Hinge and return spring in one, this piece joins a tattoo machine's swinging steel bar to a fixed shelf. Taking x from the hinge's middle, the shelf ends at -4 mm and the bar begins at 4.5 mm; M4 screws with 9 mm washers clamp the piece at -10.5 and 11.5 mm, and it must shift 1 mm either way at the shelf to line up the needle. The bar rests 2.5° above the shelf, swings 2.84° down and overshoots 1.5° up, about 130 times a second for hours a day. It should press upward with at least 100 N mm at rest, yet need no more than 140 N mm at 0.7° down, where the magnet must win; 30,000 a year.

The two torques fix the stiffness: 100 N mm at rest may grow by only 40 in 0.7°. A leaf of 0.5 mm hard spring strip with a 9 mm waist and 8.5 mm free gives about 2,440 N mm/rad. It is stamped and bent, and formed 2.5° further than the installed shape drawn here. It then presses with 106 N mm at rest and 136 at 0.7° down.

Fully down, the bend is 5.34°, or 227 N mm, which makes 605 MPa at the waist. Over millions of strokes that is acceptable only if the leaf is stress relieved after bending.

The waist blends through 4 mm radii into ends 12 mm wide, so bending stays away from the clamped holes. The bend's inside radius is 2.4 mm. A 4.2 mm slot, 2 mm longer than it is wide, gives the travel at the shelf; the bar's hole is round.

The torques above hold only with the screw at the middle of that slot. With the same bend but shifted 1 mm towards the shelf, the leaf has 7.5 mm free and needs about 153 N mm at 0.7° down, 13 too many; shifted 1 mm away, it has 9.5 mm free and gives about 97 N mm at rest, 3 short. So I have the shift gauged on each frame first, and its leaf bent to suit and then stress relieved: the extra 2.5° becomes 2.15° at the short end and 2.75° at the long one. That gives about 103 N mm at rest and 136 at 0.7° down at the short end, and 107 and 134 at the long one. At the short end the two limits leave the bend only 0.14° between them, so every leaf's torque is measured after the stress relief. At the short end the waist then sees about 635 MPa fully down.

The part in OpenSCAD (millimetres):

```openscad
// Rear spring.

$fn = 96;

PIVOT_X = -8;
LIFT = 2.5;  // as installed; the leaf is formed 2.15 to 2.75 degrees further, by the shift gauged on its frame
SHELF_SCREW_X = -18.5;
BAR_SCREW_X = 11.5;
REAR_T = 0.5;
SPRING_W = 12;
SPRING_R = 2.4;
SPRING_HOLE = 4.2;
SHELF_SLOT = 2;  // travel of the rear spring under the shelf screw, to line up the needle
REAR_TAIL = -17;
REAR_NOSE = 17;
REAR_WAIST = 9;

thickness = REAR_T;
width = REAR_WAIST;
angle = LIFT;
setback = (SPRING_R + thickness) * tan(angle / 2);

eps = 0.01;
bend_steps = 4;

// The corners of an outline that is symmetric about x, from those of its upper half.
function mirrored(half) = concat(
    [for (p = half) [p[0], -p[1]]],
    [for (i = [len(half) - 1 : -1 : 0]) half[i]]
);

module rear_blank() {
    side = SPRING_W / 2;
    waist = REAR_WAIST / 2;
    corners = mirrored([
        [REAR_TAIL, side], [-5, side], [-1.5, waist],
        [1.5, waist], [5, side], [REAR_NOSE, side]
    ]);

    difference() {
        // outer corners rounded to 1, those of the waist to 4
        offset(r = 1) offset(delta = -1)
            offset(r = -4) offset(delta = 4)
                polygon(corners);

        translate([SHELF_SCREW_X - PIVOT_X, 0])
            hull()
                for (x = [-1, 1] * SHELF_SLOT / 2)
                    translate([x, 0]) circle(d = SPRING_HOLE);

        translate([BAR_SCREW_X, 0]) circle(d = SPRING_HOLE);
    }
}

// The blank on one side of the bend: -1 for the tail, 1 for the nose.
module leaf(dir) {
    linear_extrude(thickness)
        intersection() {
            rear_blank();
            translate([dir * (setback + 20), 0]) square(40, center = true);
        }
}

// A point of the bend's side view, at radius r and angle a, moved on by run along the tangent.
function bend_point(r, a, run = 0) = [
    -setback + r * sin(a) + run * cos(a),
    SPRING_R + thickness - r * cos(a) + run * sin(a)
];

// The bend runs into both leaves by eps.
module bend() {
    outer = SPRING_R + thickness;
    inner = SPRING_R;

    rotate([90, 0, 0])
        linear_extrude(width, center = true)
            polygon(concat(
                [bend_point(outer, 0, -eps)],
                [for (i = [0 : bend_steps]) bend_point(outer, angle * i / bend_steps)],
                [bend_point(outer, angle, eps), bend_point(inner, angle, eps)],
                [for (i = [bend_steps : -1 : 0]) bend_point(inner, angle * i / bend_steps)],
                [bend_point(inner, 0, -eps)]
            ));
}

union() {
    leaf(-1);
    bend();
    rotate([0, -angle, 0]) leaf(1);
}
```
